When the sun isn't enough, a charger's head is set on two metal contacts in the stern of a pool robot. Design the contact. Depths are measured inward from the seat that the charger faces.

- Plastic floor: 2 mm thick, with a 3.3 mm hole 10 mm either side of centre. 
- Behind the floor come, in this order, a washer of 0.5 mm, an M3 nut of 2.4 mm, a ring terminal of 0.8 mm, a wave washer of 0.5 mm and a second M3 nut.
- Resin then fills the space to 13 mm deep and must cover the end.
- It carries 2.5 A, and must not turn while the nuts are tightened.
- The face may get wet with chlorinated or salt water for years and must still conduct under light pressure.
- Two per robot, so 100,000 a year.

Salt and chlorine rule out plated brass, whose plating wears through at the touching face. Titanium grade 2 lasts, though its oxide film means that contact under light pressure must be tested. Its resistance hardly matters: about 1 mΩ over the stud's length, or 7 mW at 2.5 A.

A headed stud suits 100,000 a year: two blows form it from wire and nothing is cut away. Knurl and M3 thread are then rolled.

The head is 5.5 mm across and 1.5 mm high, so it bears on 1.1 mm of floor all round the hole. Under it a knurled neck, 3.4 mm across, bites into the 3.3 mm hole and stops the stud from turning. The neck is 1.8 mm long, shorter than the floor, so the first nut clamps plastic and not the neck.

The thread starts 2.4 mm deep, just before that nut. Floor, washers, terminal and nuts add up to 8.6 mm. The stud is 11.5 mm long, so it passes the last nut by 2.9 mm and still ends 1.5 mm inside the resin.

The part in CadQuery (millimetres):

```python
"""Charging contact."""

import cadquery as cq

CONTACT_HEAD = (5.5, 1.5)
CONTACT_NECK = (3.4, 1.8)
CONTACT_L = 11.5

(d, h), (neck, deep) = CONTACT_HEAD, CONTACT_NECK
contact = (
    cq.Workplane("XZ")
    .polyline([
        (0, h),
        (d / 2 - 0.3, h),
        (d / 2, h - 0.3),
        (d / 2, 0),
        (neck / 2, 0),
        (neck / 2, -deep),
        (1.5, -deep - 0.2),
        (1.5, 0.35 - CONTACT_L),
        (1.15, -CONTACT_L),
        (0, -CONTACT_L),
    ])
    .close()
    .revolve(360, (0, 0), (0, 1))
)

result = contact
```
